The lift of a cart-moving robot is driven by a gearmotor that turns at 200 rpm, while its lead screw has to turn at 400. This gear sits on the motor's shaft and drives the screw's pinion, which has 20 teeth of module 1 and lies 30 mm away, centre to centre. The shaft is 10 mm thick, with a 3 mm parallel key 8 mm long and a 10 mm seat between a shoulder and a circlip. Torque is 4 N m, and 5.3 at the current limit, in both directions. The lift must last 250,000 cycles in grease, and 200 gears are needed a year.

Doubling the speed with a 20-tooth pinion takes 40 teeth, and at module 1 the centres then lie (20 + 40)/2 = 30 mm apart, as asked.

The tooth force is 4 N m/0.02 m = 200 N. Over the full 10 mm seat, the bending stress at the tooth's root is about 200/(10 × 1 × 0.39) = 51 MPa, which is low. Wear over the lift's life decides the material: 16MnCr5, hobbed and case hardened, keeps a hard flank on a tough core.

The key is the tighter spot. It passes 800 N through a flat 5 mm long and 1.2 mm high, 133 MPa, and 177 at the current limit.

The bore is ground after hardening, so that the teeth run true. They are thinned by 0.08 mm for backlash, and both mouths of the bore are chamfered to slide onto the shaft.

The part in build123d (millimetres):

```python
"""Motor gear."""

import math
from build123d import *

SIDES = (-1, 1)
LOW = (Align.CENTER, Align.CENTER, Align.MIN)
LEAD_IN = 0.5
JOURNAL_D = 8
MODULE = 1
GEAR_TEETH = 40
GEAR_W = 10
LIFT_SHAFT = 10


def holes(points, diameter):
    """Round holes in the open sketch."""
    with Locations(*points):
        Circle(diameter / 2, mode=Mode.SUBTRACT)


def lead_in(diameter, z0, z1, at=((0, 0),), plane=Plane.XY):
    """Chamfers both mouths of the bores that run from z0 to z1."""
    for z, turn in ((z0, 0), (z1, 180)):
        with Locations(*[plane.location * Pos(x, y, z) * Rot(turn, 0, 0) for x, y in at]):
            Cone(diameter / 2 + LEAD_IN, diameter / 2 - 0.1, LEAD_IN + 0.1, align=LOW, mode=Mode.SUBTRACT)


BACKLASH = 0.08
KEYS = {JOURNAL_D: (2, 1.2, 1.0), LIFT_SHAFT: (3, 1.8, 1.4)}  # DIN 6885: width, depth in the shaft, depth in the hub
teeth = GEAR_TEETH
shaft = LIFT_SHAFT
width = GEAR_W

pitch = MODULE * teeth / 2
base, root, tip = pitch * math.cos(math.radians(20)), pitch - 1.25 * MODULE, pitch + MODULE
unwound = lambda r: math.tan(a := math.acos(min(base / r, 1))) - a
half = lambda r: (math.pi * MODULE / 2 - BACKLASH) / (2 * pitch) + unwound(pitch) - unwound(r)
at = lambda r, a: (r * math.cos(a), r * math.sin(a))
with BuildPart() as gear:
    with BuildSketch():
        with BuildLine():
            for k in range(teeth):
                mid, step = 2 * math.pi * k / teeth, 2 * math.pi / teeth
                for way in SIDES:
                    ThreePointArc(*[at(r, mid + way * half(r)) for r in (root, pitch, tip)])
                ThreePointArc(at(tip, mid - half(tip)), at(tip, mid), at(tip, mid + half(tip)))
                ThreePointArc(at(root, mid + half(root)), at(root, mid + step / 2), at(root, mid + step - half(root)))
        make_face()
        holes([(0, 0)], shaft)
        Rectangle(shaft / 2 + KEYS[shaft][2], KEYS[shaft][0], align=(Align.MIN, Align.CENTER), mode=Mode.SUBTRACT)
    extrude(amount=width)
    lead_in(shaft, 0, width)

result = gear.part
```
